Design the frame around eight RJ45 ports on a rack panel; it carries their dust shutters and labels. It sits on a 1.5 mm steel plate, 43.65 mm high, that may be pierced outside its port window, which is 135.6 mm wide and 14.7 to 30.8 mm above the plate's lower edge. Ports are 16.9 mm apart, and the next frame's centre is 141.4 mm away. Each shutter has a 12.1 mm neck with 2 mm pins, 16.4 mm over their ends, on an axis 14.8 mm up and 1.05 mm in front of the plate. It opens by 125 degrees and must rest there. Its 9 mm wide catch arm tops out at 30.4 mm, with a barb 0.7 mm high and 1.6 mm wide, 3.7 mm right of the port's centre and level with the axis in depth. A card and a clear window, each 135.6 x 5.4 x 0.25 mm plus a round nail tab, 1 mm high and 4.6 mm wide, at the middle of the upper edge, must be changeable; a number strip of that size, without a tab, is stuck on. Range -10 to 60 °C; 90,000 a year; moulds have no side slides.

I mould it in ABS V0, 139.8 x 36 mm and 2.7 mm thick, with every hollow open to the front or the back.

The hinge grooves are 2.2 mm wide and open to the back, so shutters drop in from behind and the plate then traps their pins. Nine knuckles, 4.4 mm wide, carry them. The window's lower edge slopes at 35 degrees, and a shutter opened to 125 degrees lies flat on it. Above each port a ridge 1 mm thick overlaps the barb by 0.45 mm, with a pocket behind it.

The card and window lie in a recess 1.5 mm deep under eight sloped nibs. An opening behind each nib lets the mould form it without a slide, and a notch admits a fingernail.

Six 2 mm pegs are heat staked behind the plate. ABS moves 59 x 68e-6 x 40 = 0.16 mm against steel at the outermost pegs, so the outer four need slots in the plate and only the middle two round holes.

The model, in FreeCAD:

```python
"""Bezel."""

import FreeCAD as App
import Part
from FreeCAD import Vector
from math import cos, radians, sin, tan

rack_h = 43.65
mid_z = rack_h / 2
port_pitch = 16.9
port_xs = [(i - 3.5) * port_pitch for i in range(8)]
group_w = 8 * port_pitch
plate_t = 1.5
bezel_w, bezel_h, bezel_t, window_top = 139.8, 36, 2.7, 28.2
label_l, label_h, label_z, number_z, film_t = 135.6, 5.4, 35, 8.9, 0.25
nib, nib_t = (2, 1), 0.9
label_depth, scoop_w = 1.5, 8
nibs = [(k * port_pitch, label_z + s * (label_h / 2 + 0.2)) for k in (-3, -1, 1, 3) for s in (-1, 1)]
stake_d, stake_head = 2, (3.6, 1)
stakes = [(s * x, z) for x, z in ((port_xs[-1], 11.3), (55, label_z)) for s in (-1, 0, 1)]  # a straight staking tip of 5 mm passes over a rail behind the plate, whose top is 8.5 mm above the plate's lower edge
hinge_y = -1.05
hinge_z = 14.8
swing = 125
grip_w = 9
lip_z = 14.5
lip_t = 1.1
knuckle_r = 2.55
pin_d = 2
knuckle_w = 4.4
barb_x = 3.7
barb_w = 1.6
barb_h = 0.7
barb_gap = 0.25
ridge_t = 1
ridge_z = hinge_z + lip_z + lip_t + barb_gap
draft = 0.5


def rounded_rect(x, y, z, w, h, r):
    """A wire at depth y: a rectangle centred on x and z, with corners of radius r."""
    corners = []
    for sx, sz, start in ((1, 1, 0), (-1, 1, 90), (-1, -1, 180), (1, -1, 270)):
        cx, cz = x + sx * (w / 2 - r), z + sz * (h / 2 - r)
        angles = [radians(start + d) for d in (0, 45, 90)]
        corners.append([Vector(cx + r * cos(t), y, cz + r * sin(t)) for t in angles])
    edges = []
    for i, corner in enumerate(corners):
        edges.append(Part.Arc(*corner).toShape())
        edges.append(Part.makeLine(corner[2], corners[(i + 1) % 4][0]))
    return Part.Wire(edges)


def front_pocket(x, z, w, h, depth, r):
    """A pocket with rounded corners, sunk from the front."""
    return Part.Face(rounded_rect(x, -bezel_t, z, w, h, r)).extrude(Vector(0, depth, 0))


def rear_pocket(x, z, w, h, depth):
    """A rectangular pocket, sunk from the back."""
    return Part.makeBox(w, depth, h, Vector(x - w / 2, -depth, z - h / 2))


def hinge_bar(x, y, r, w):
    """A bar along the hinge, flat at the back and rounded about depth y at the front."""
    x0 = x - w / 2
    low_back = Vector(x0, 0, hinge_z - r)
    low = Vector(x0, y, hinge_z - r)
    nose = Vector(x0, y - r, hinge_z)
    high = Vector(x0, y, hinge_z + r)
    high_back = Vector(x0, 0, hinge_z + r)
    profile = Part.Wire([
        Part.makeLine(low_back, low),
        Part.Arc(low, nose, high).toShape(),
        Part.makeLine(high, high_back),
        Part.makeLine(high_back, low_back),
    ])
    return Part.Face(profile).extrude(Vector(w, 0, 0))


def bezel_rear_core():
    """The hollows that open to the back: hinge grooves, a pocket for each shutter's barb and an opening behind each nib."""
    groove = hinge_bar(0, hinge_y - 0.05, pin_d / 2 + 0.1, group_w)
    barb_pockets = [
        rear_pocket(x + barb_x, ridge_z, barb_w + 0.6, 2 * barb_h, bezel_t - ridge_t) for x in port_xs
    ]
    nib_openings = [rear_pocket(x, z, *nib, bezel_t - nib_t) for x, z in nibs]
    return [groove] + barb_pockets + nib_openings


a = radians(swing - 90)
sill_z = hinge_z - pin_d / 2 - 0.2
sill_front = hinge_z - (pin_d / 2 + (hinge_y + bezel_t) * sin(a)) / cos(a)  # an open shutter lies on this slope
land_y = hinge_y + (pin_d / 2 - (hinge_z - sill_z) * cos(a)) / sin(a)
head_d, head_h = stake_head

inset = bezel_t * tan(radians(1))
bezel = Part.makeLoft(
    [
        rounded_rect(0, 0, mid_z, bezel_w, bezel_h, 1),
        rounded_rect(0, -bezel_t, mid_z, bezel_w - 2 * inset, bezel_h - 2 * inset, 1 - inset),
    ],
    True,
    True,
)

window_points = [
    (-bezel_t, sill_front),
    (land_y, sill_z),
    (0, sill_z),
    (0, window_top),
    (-bezel_t, window_top),
    (-bezel_t, sill_front),
]
window = Part.Face(
    Part.makePolygon([Vector(-group_w / 2, y, z) for y, z in window_points])
).extrude(Vector(group_w, 0, 0))
bezel = bezel.cut(window)

grips = [
    front_pocket(x, window_top, grip_w + 0.6, 2 * (ridge_z - window_top), bezel_t, 0.3) for x in port_xs
]
bezel = bezel.cut(grips)

# hinge knuckles
knuckles = [hinge_bar((i - 4) * port_pitch, hinge_y, knuckle_r, knuckle_w) for i in range(9)]
bezel = bezel.fuse(knuckles)

number_recess = front_pocket(0, number_z, label_l + 0.4, label_h + 0.4, film_t, 0.6)
label_recess = front_pocket(0, label_z, label_l + 0.4, label_h + 0.4, label_depth, 0.6)
# a notch lets a nail under the label's tab
scoop = front_pocket(0, label_z + label_h / 3 + label_h / 2, scoop_w, label_h, bezel_t, 0.6)
bezel = bezel.cut(number_recess).cut(label_recess).cut(scoop)

# sloped nibs that hold the label window
nib_x, nib_z = nib[0] / 2, nib[1] / 2
slope = nib_t * tan(radians(20))
bezel = bezel.fuse([
    Part.makeWedge(
        x - nib_x + slope, -bezel_t, z - nib_z + slope, z - nib_z, x - nib_x,
        x + nib_x - slope, nib_t - bezel_t, z + nib_z - slope, z + nib_z, x + nib_x,
    )
    for x, z in nibs
])
bezel = bezel.cut(bezel_rear_core())

# heat stakes
back = Vector(0, 1, 0)
stake_tip_r = stake_d / 2 - plate_t * tan(radians(draft))
bezel = bezel.fuse([
    Part.makeCone(stake_d / 2, stake_tip_r, plate_t, Vector(x, 0, z), back) for x, z in stakes
])
bezel = bezel.fuse([
    Part.makeCylinder(head_d / 2, head_h, Vector(x, plate_t, z), back) for x, z in stakes
])

result = bezel.removeSplitter()
Part.show(result)
```
